- At one end of a flail head, this part holds the gearbox's output tube above the rotor and backs the belt guard. Datum: the rotor's axis; u forward, w up.
- It lies on the head's end plate and is held by M10 bolts at (−140, 112), (−190, 95), (140, 40) and (176, 46).
- The tube's axis is at (−25, 305). A 70 mm neck passes through; a 136 mm flange behind has four M10 screws, 100 × 56 mm apart.
- To fit and tension the belts, the gearbox moves 20 mm down and 10 mm up.
- The rotor bearing's flange is 165 mm across.
- The belt guard, open at the back, has a radius of 112 mm about both axes. Its two M10 posts stand at (−40, 178) and (12, 178).
- Belt pull is about 3.5 kN toward the rotor.
- 50 a year.

The tube passes the pull on in the plate's own plane. A flat 7.94 mm sheet of S355 therefore carries it with little stress, and laser cutting makes the odd outline and all the slots at once.

The neck passes through an upright slot, 72 mm wide and 102 mm long: its own width plus the 30 mm of travel. The four flange screws have slots 11 mm wide and 41 mm long, with the same travel. All are centred 5 mm below the working position, because the gearbox goes further down than up.

Round the gearbox's axis the outline reaches at least 120 mm, past the guard's 112, so it shuts the guard's open back there. The lower edge stops at w 88 above the rotor, 5 mm clear of the bearing's flange. Behind the bearing, two bolts sit just above this edge; ahead of it, a foot reaches down to w 20 for the other two. The plate so stands on a wide base.

The part in CadQuery (millimetres):

```python
"""Belt plate."""

import cadquery as cq


def corners_of(width, height, centre=(0, 0)):
    return [(centre[0] + i * width / 2, centre[1] + j * height / 2) for i, j in ((-1, -1), (1, -1), (1, 1), (-1, 1))]


T8 = 7.94
CLEAR = {3: 3.4, 4: 4.5, 5: 5.5, 6: 6.6, 8: 9, 10: 11, 12: 13.5, 16: 17.5, 20: 21}  # clearance holes
GEARBOX = (-25, 305)
TUBE_BOLTS = corners_of(100, 56, GEARBOX)
BELT_PLATE_BOLTS, GUARD_POSTS = [(-140, 112), (-190, 95), (140, 40), (176, 46)], [(-40, 178), (12, 178)]
BELT_SLACK, BELT_TAKE_UP = 20, 10  # the gearbox goes so far down to fit the belts, and up to tension them


def outline(corners, thickness):
    """A plate through corners (x, y, radius), sharp where the radius is 0."""
    body = cq.Workplane("XY").polyline([(x, y) for x, y, _ in corners]).close().extrude(thickness)
    for x, y, radius in corners:
        if radius:
            corner = cq.selectors.NearestToPointSelector((x, y, thickness / 2))
            body = body.edges("|Z").edges(corner).fillet(radius)
    return body


def belt_slots(body, width, points):
    return (
        body.faces(">Z")
        .workplane(origin=(0, 0, T8))
        .pushPoints([(x, y + (BELT_TAKE_UP - BELT_SLACK) / 2) for x, y in points])
        .slot2D(width + BELT_SLACK + BELT_TAKE_UP, width, 90)
        .cutThruAll()
    )


plate = outline(
    [
        (-209, 333, 20), (-116, 437, 20), (42, 423, 20), (148, 304, 20), (160, 100, 20), (198, 76, 15),
        (196, 26, 15), (118, 20, 15), (96, 88, 15), (-60, 88, 0), (-209, 72, 8),
    ],
    T8,
)
plate = belt_slots(plate, 72, [GEARBOX])
plate = belt_slots(plate, CLEAR[10], TUBE_BOLTS)
plate = (
    plate.faces(">Z")
    .workplane(origin=(0, 0, T8))
    .pushPoints(BELT_PLATE_BOLTS + GUARD_POSTS)
    .hole(CLEAR[10])
)

result = plate
```
